A laser's fold mirror hangs inside a block on a holder, and this flange closes the block and lets the mirror be aimed from outside. With the bore's centre on the block's face as datum, the bore is 76 mm, and a recess round it holds an 80 × 3 O-ring that should be pressed to 2.5 mm, which puts the flange 1 mm off the face. M4 threads lie on a 100 mm circle at 90, 210 and 330°. A 5 mm pin stands out 7 mm, 50 mm straight below the centre. The holder's root, 64 × 12 mm, lies at 45° across the bore, rising to the right as seen from outside, 3 mm inside the face, with M5 threads 20 mm either side of centre. The mirror must tilt ±3 mrad and turn ±5 mrad, then stay locked; it and the holder weigh under 0.2 kg. The face extends 63 mm from the centre. Twelve a year.

Tilt comes from the three M4 screws working against the O-ring, and turning needs its own drive, so the flange is a disc with a lug. It is turned from aluminium, with holes and lug milled afterwards, and powder-coated outside.

The disc is 112 mm across and 8 mm thick. A 4 mm spigot of 75.9 mm reaches the holder's root and centres the flange; it enters the bore by only 3 mm, so it does not hinder the tilt. Two countersunk M5 holes hold the root.

The M4 screws pass through 5 mm holes. That play of 0.5 mm at 50 mm radius allows ±10 mrad of turning. The rim is cut away beside the pin, leaving a lug 24 mm wide. The pin stands in a 7 mm hole there, between two M3 set screws. One turn of them is 0.5 / 50 = 10 mrad, and tightening both locks the turning. The M4 screws are held only by the O-ring's push, so they must be set with thread locker, and the tilt aimed before it cures.

The part in FreeCAD (millimetres):

```python
"""Fold flange. z = 0 is its inner side, 1 mm outside the block's face; z points outward and y up."""

import FreeCAD as App
import Part
from FreeCAD import Vector
from math import cos, radians, sin

X, Z = Vector(1, 0, 0), Vector(0, 0, 1)


def circle(d, angles):
    return [(d / 2 * cos(radians(a)), d / 2 * sin(radians(a))) for a in angles]


CLEAR = {3: 3.4, 4: 4.5, 5: 5.5, 6: 6.6, 8: 9, 10: 11, 12: 13}
THIRDS = (90, 210, 330)
FOLD_BORE, FOLD_SCREWS, PADDLE_SCREWS = 76, circle(100, THIRDS), [(-20, 0), (20, 0)]
CLOCK_AT, CLOCK_LUG, CLOCK_Z = (0, -50), (24, -44), 4


def turned(profile):
    """Revolves (diameter, z) points about z."""
    points = [Vector(d / 2, 0, z) for d, z in profile]
    face = Part.Face(Part.makePolygon(points + points[:1]))
    return face.revolve(Vector(0, 0, 0), Z, 360)


def countersink(m, depth):
    """For an ISO 10642 head."""
    return turned([(0, 0), (2.24 * m, 0), (CLEAR[m], (CLEAR[m] - 2.24 * m) / 2), (CLEAR[m], -depth), (0, -depth)])


def pierce(shape, d, spots, t=25):
    """Holes through sheet that lies at z = 0."""
    return shape.cut([Part.makeCylinder(d / 2, 2 * t, Vector(u, v, -t)) for u, v in spots])


FOLD_FLANGE = [(0, -4), (FOLD_BORE - 2, -4), (FOLD_BORE - 0.1, -3), (FOLD_BORE - 0.1, 0), (112, 0), (112, 7), (110, 8), (0, 8)]

part = turned(FOLD_FLANGE)
part = pierce(part, 5, FOLD_SCREWS)
for u, v in PADDLE_SCREWS:
    spot = App.Rotation(Z, 45).multVec(Vector(u, v, 8))
    part = part.cut(countersink(5, 12).translated(spot))
part = pierce(part, 7, [CLOCK_AT])
for x in (-60, CLOCK_LUG[0] / 2):
    box = Part.makeBox(60 - CLOCK_LUG[0] / 2, CLOCK_LUG[1] + 60, 20, Vector(x, -60, -10))
    upright = [e for e in box.Edges if e.BoundBox.ZLength > 19]
    part = part.cut(box.makeFillet(3.2, upright))
part = part.cut(Part.makeCylinder(3 / 2, CLOCK_LUG[0], Vector(-CLOCK_LUG[0] / 2, CLOCK_AT[1], CLOCK_Z), X))

result = part.removeSplitter()
Part.show(result)
```
